The motor that swivels a robot drives a 110-tooth wheel, module 2, 20° pressure angle, 20 mm wide, at 140 mm centres; its pinion is wanted, 1,200 a year. Measured from the motor's flange, the wheel's teeth lie at 64 to 84 mm. The motor's 35 mm shaft has a shoulder at 5 mm, ends at 79 mm, and carries a 10 × 8 × 50 key centred at 47 mm and an M12 thread in its end. The pinion enters through a 70 mm bore with the motor. Peak torque is 71 N m in both directions, at up to 4,000 rpm, in grease.

The centre distance fixes 30 teeth: 140 × 2 / 2 − 110. Their tip diameter is 64 mm, so the pinion passes the 70 mm bore with 3 mm to spare all round.

At peak torque the tooth force is 71 / 0.030 = 2.4 kN. Over 20 mm of contact this bends the teeth with about 165 MPa, which suits case-hardened 16MnCr5. The blank is turned, broached and hobbed, and the bore is ground after hardening.

The teeth are 24 mm wide and overlap the wheel by 2 mm at each side. A 50 mm hub, 57 mm long, carries them out from the motor's shoulder; it is thinner than the 55 mm root circle, so the hob runs out freely. The pinion ends 7 mm beyond the shaft, so an end washer clamps it against the shoulder. About 6 mm of steel remains between keyway and tooth root.

The part in CadQuery (millimetres):

```python
"""Swivel pinion. z = 0 is the hub's end on the motor's shoulder, 5 mm out from the motor's flange; z runs on toward the shaft's end."""

import math
import cadquery as cq

LEAD_IN = 0.5
HUB, BORE = 50, 35
MODULE, TEETH, THIN = 2, 30, 0.04
Z0, Z1 = 57, 81
KEY_WIDTH, KEY_HUB_DEPTH = 10, 3.3
TIP = MODULE * (TEETH + 2)


def flank():
    """Points (radius, half the gap's angle) up one involute flank, from the root to the tip."""
    pitch = MODULE * TEETH / 2
    base, root, top = pitch * math.cos(math.radians(20)), pitch - 1.25 * MODULE, pitch + MODULE

    def involute(radius):
        angle = math.acos(min(base / radius, 1))
        return math.tan(angle) - angle

    radii = [root, base, base + (top - base) * 0.5**1.5, top]
    return [(r, (math.pi / 2 + THIN) * MODULE / (2 * pitch) + involute(r) - involute(pitch)) for r in radii]


def tooth_gaps():
    """What the hob takes away."""
    side, step = flank(), 2 * math.pi / TEETH

    def points(middle, s):
        return [(r * math.cos(middle + s * a), r * math.sin(middle + s * a)) for r, a in side]

    gaps = cq.Workplane("XY", origin=(0, 0, Z0)).circle(TIP / 2 + 1).moveTo(*points(-0.5 * step, 1)[0])
    for k in range(TEETH):
        rising, falling = points((k - 0.5) * step, 1), points((k + 0.5) * step, -1)
        gaps = (
            gaps.lineTo(*rising[1])
            .threePointArc(rising[2], rising[3])
            .lineTo(*falling[3])
            .threePointArc(falling[2], falling[1])
            .lineTo(*falling[0])
        )
        if k < TEETH - 1:
            gaps = gaps.lineTo(*points((k + 0.5) * step, 1)[0])
    return gaps.close().extrude(Z1 - Z0)


# The turned blank, with its square outer corners broken
blank = (
    cq.Workplane("XZ")
    .polyline([
        (BORE / 2 + LEAD_IN, 0),
        (HUB / 2 - LEAD_IN, 0),
        (HUB / 2, LEAD_IN),
        (HUB / 2, Z0),
        (TIP / 2 - LEAD_IN, Z0),
        (TIP / 2, Z0 + LEAD_IN),
        (TIP / 2, Z1 - LEAD_IN),
        (TIP / 2 - LEAD_IN, Z1),
        (BORE / 2 + LEAD_IN, Z1),
        (BORE / 2, Z1 - LEAD_IN),
        (BORE / 2, LEAD_IN),
    ])
    .close()
    .revolve(360, (0, 0, 0), (0, 1, 0))
)

# The hub's keyway, toward +x
keyway = cq.Workplane("XY").box(BORE / 2 + KEY_HUB_DEPTH, KEY_WIDTH, Z1, centered=(False, True, False))

result = blank.cut(tooth_gaps()).cut(keyway)
```
